- Closes the socket above a replaceable punch in the jaw of a hand tool, and takes the punch's thrust.
- Datum: the jaw's top face, with which it must finish flush.
- Socket: M5 × 0.5 thread, full for just over 2 mm, then fading out in the tap's lead; below that a plain 4.5 mm bore.
- The punch's flat head, 4.2 mm across, has its top 3.2 mm down and must be clamped there.
- Thrust: up to 560 N upward, at every hard squeeze.
- Users undo it with a screwdriver to change the punch.
- Sweat and damp leather; 4,000 a year.

Only the upper 2 mm or so of the socket has a full thread, yet the punch's head lies 3.2 mm down. So the plug has 2 mm of M5 thread, four turns, and below it a plain dog point, 4.2 mm across, that passes the tap's lead and covers the whole head.

Four turns are enough. Half the thread's cylinder, π × 4.7 × 2 / 2 ≈ 15 mm², carries 560 N at about 38 MPa. The fine 0.5 mm pitch is what fits four turns into that depth.

There is no head, so the top finishes flush, with a 0.15 mm chamfer round its edge. A slot 0.6 mm wide and 0.9 mm deep takes a screwdriver and leaves 2.3 mm of solid metal above the punch.

It is turned from 303 stainless, which threads cleanly and resists damp; its resistance to sweat is to be tested.

The part in FreeCAD (millimetres):

```python
"""Plug."""

import FreeCAD as App
import Part
from FreeCAD import Vector

DRIVE_W, DRIVE_DEPTH, PLUG_CHAMFER = 0.6, 0.9, 0.15
PLUG_THREAD = 5
PLUG_L = 3.2
PLUG_DOG = 1.2
PIN_HEAD_D = 4.2

r, dog = PLUG_THREAD / 2, PIN_HEAD_D / 2

profile = Part.makePolygon([
    Vector(0, 0, -PLUG_L),
    Vector(dog, 0, -PLUG_L),
    Vector(dog, 0, PLUG_DOG - PLUG_L - (r - dog)),
    Vector(r, 0, PLUG_DOG - PLUG_L),
    Vector(r, 0, -PLUG_CHAMFER),
    Vector(r - PLUG_CHAMFER, 0, 0),
    Vector(0, 0, 0),
    Vector(0, 0, -PLUG_L),
])
body = Part.Face(profile).revolve(Vector(0, 0, 0), Vector(0, 0, 1), 360)

slot = Part.makeBox(
    2 * PLUG_THREAD, DRIVE_W, 2 * DRIVE_DEPTH,
    Vector(-PLUG_THREAD, -DRIVE_W / 2, -DRIVE_DEPTH),
)

result = body.cut(slot)
Part.show(result)
```
